Each brace has a nylon strut up the inner side of the leg that is too soft alone. Design the stiffener that is bonded inside it; we need 20 a year. Heights are from the ankle axis. At the bottom it lies upright against a hinge leaf, 49.7 mm out from the leg's middle. The leaf has two 5.96 mm pilots at 19 and 28 mm up, directly over the axis, and M4 screws clamp the stack there. From 95.8 mm up, the strut leans outward by 4 degrees with the calf. Two 8.6 mm nylon studs cross the stiffener's place at 190 and 295 mm, 3 mm ahead of the axis. The strut runs from 14 to 317 mm and is about 31 mm wide at its narrowest. The hinge puts about 130 N into it, and the calf cuff bends it fore and aft.

Bending is fore and aft, so a flat strip with its width in that direction works hardest for its mass. I use 1.5 mm 7075-T6, 20 mm wide, from 14 to 306 mm up. It narrows to 14 mm at the hinge leaf.

Material near the middle of the width does little in bending, so the laser cuts it into triangles, leaving 3.2 mm chords and webs of about 2.8 mm. A single 4 degree brake bend at 95.8 mm follows the leg, with 7 mm of plain strip on each side for the die.

The two pilot holes are reamed to 6 mm after bending. With 0.04 mm of play, they fix the strut's angle to the hinge, and the screws only have to clamp. Round the studs the holes are 9.4 mm, which leaves 0.4 mm for epoxy.

CAD program (build123d, mm):

```python
"""Inner strut truss: the outer strut's blank, bent the other way.

The outer truss is drawn first, with X to the rear, and then mirrored: in the result X runs to the front.
Y runs up from the ankle axis and Z outward from the hinge leaf's face.
"""

from math import cos, radians, tan
from build123d import *

LEAF_T = 3
LOWER_Y = 43.5  # inner face of the lower leaf: 5 clear of each ankle bone
UPPER_Y = LOWER_Y + LEAF_T + 0.2
TRUSS_T = 1.5
SCREWS_AT = (19, 28)  # from the pivot, up the strut
PILOT_D = 6
LEG_R, LEG_TAPER = 43, 4  # the cone of the leg cast, which is the frame's inner face
STRUT_X = -3
STRUT_END = 14
TRUSS_W, TRUSS_TO = 20, 306
TRUSS_CHORD, TRUSS_WEB, TRUSS_PLAY = 3.2, 2, 0.4
TRUSS_KNEE = (UPPER_Y + LEAF_T - LEG_R) / tan(radians(LEG_TAPER))
TRUSS_BEND_R, TRUSS_LAND = 6, 7  # a plain land on each side of the bend, for the die
SHELL_SCREWS_Z = (190, 295)
STUD_D = 8.6
OVER_KNEE = Pos(0, TRUSS_KNEE) * Rot(LEG_TAPER, 0, 0) * Pos(0, -TRUSS_KNEE)


def along_truss(z):
    return TRUSS_KNEE + (z - TRUSS_KNEE) / cos(radians(LEG_TAPER))


def truss_edges(run):
    """The truss's front and rear edge; its foot lies evenly about the screws."""
    front, rear = STRUT_X - TRUSS_W / 2, STRUT_X + TRUSS_W / 2
    share = min((run - STRUT_END) / (TRUSS_KNEE - TRUSS_LAND - STRUT_END), 1)
    return share * front - (1 - share) * rear, rear


def truss_outline():
    """The truss laid flat: X to the rear, Y up from the ankle axis."""
    top, waist = along_truss(TRUSS_TO), TRUSS_KNEE - TRUSS_LAND
    (heel, rear), (front, _) = truss_edges(STRUT_END), truss_edges(top)
    with BuildSketch() as outline:
        Polygon((heel, STRUT_END), (rear, STRUT_END), (rear, top), (front, top), (front, waist), align=None)
        fillet(outline.vertices().filter_by(lambda v: abs(v.Y - waist) > 1), 3)
    return outline.sketch


def truss_part(flat, start, end):
    """So much of a flat outline as lies between two runs."""
    with BuildSketch() as part:
        add(flat)
        with Locations((0, start)):
            Rectangle(3 * TRUSS_W, end - start, align=(Align.CENTER, Align.MIN), mode=Mode.INTERSECT)
    return part.sketch


def truss_flat():
    """The lattice: triangles between two chords, with lands at the screws, the knee and each stud."""
    outline, studs = truss_outline(), [along_truss(z) for z in SHELL_SCREWS_Z]
    panels = [(SCREWS_AT[1] + TRUSS_LAND - TRUSS_WEB, TRUSS_KNEE - TRUSS_LAND + TRUSS_WEB, 4), (TRUSS_KNEE + TRUSS_LAND - TRUSS_WEB, studs[0] - STUD_D, 5), (studs[0] + STUD_D, studs[1] - STUD_D, 6)]
    with BuildSketch() as windows:
        for start, end, bays in panels:
            step = (end - start) / bays
            for k in range(bays - 1):
                way, y = (-1) ** k, start + (k + 1) * step
                foot, head = [(truss_edges(run)[k % 2] + way * TRUSS_CHORD, run) for run in (y - step + TRUSS_WEB, y + step - TRUSS_WEB)]
                Polygon(*[foot, (truss_edges(y)[1 - k % 2] - way * (TRUSS_CHORD + TRUSS_WEB), y), head][::way], align=None)
        fillet(windows.vertices(), 1)
    with BuildSketch() as flat:
        add(outline)
        add(windows.sketch, mode=Mode.SUBTRACT)
        with Locations(*[(STRUT_X, y) for y in studs]):
            Circle(STUD_D / 2 + TRUSS_PLAY, mode=Mode.SUBTRACT)
    return flat.sketch


def make_strut_truss():
    """The outer strut's truss, with one brake bend."""
    flat, setback = truss_flat(), (TRUSS_BEND_R + TRUSS_T) * tan(radians(LEG_TAPER / 2))
    lower, upper = truss_part(flat, 0, TRUSS_KNEE - setback), truss_part(flat, TRUSS_KNEE + setback, 2 * TRUSS_TO)
    with BuildPart() as truss:
        extrude(lower, amount=TRUSS_T)
        revolve(truss.faces().sort_by(Axis.Y)[-1], Axis((0, TRUSS_KNEE - setback, TRUSS_T + TRUSS_BEND_R), (1, 0, 0)), LEG_TAPER)
        extrude(OVER_KNEE * upper, amount=TRUSS_T)
        with Locations(*[(*at, TRUSS_T) for at in UPPER_HOLES]):
            Hole(PILOT_D / 2, TRUSS_T)
    return truss.part


UPPER_HOLES = [(0, r) for r in SCREWS_AT]

outer = make_strut_truss()
with BuildPart() as truss:
    mirror(outer, about=Plane.YZ)

result = truss.part
```
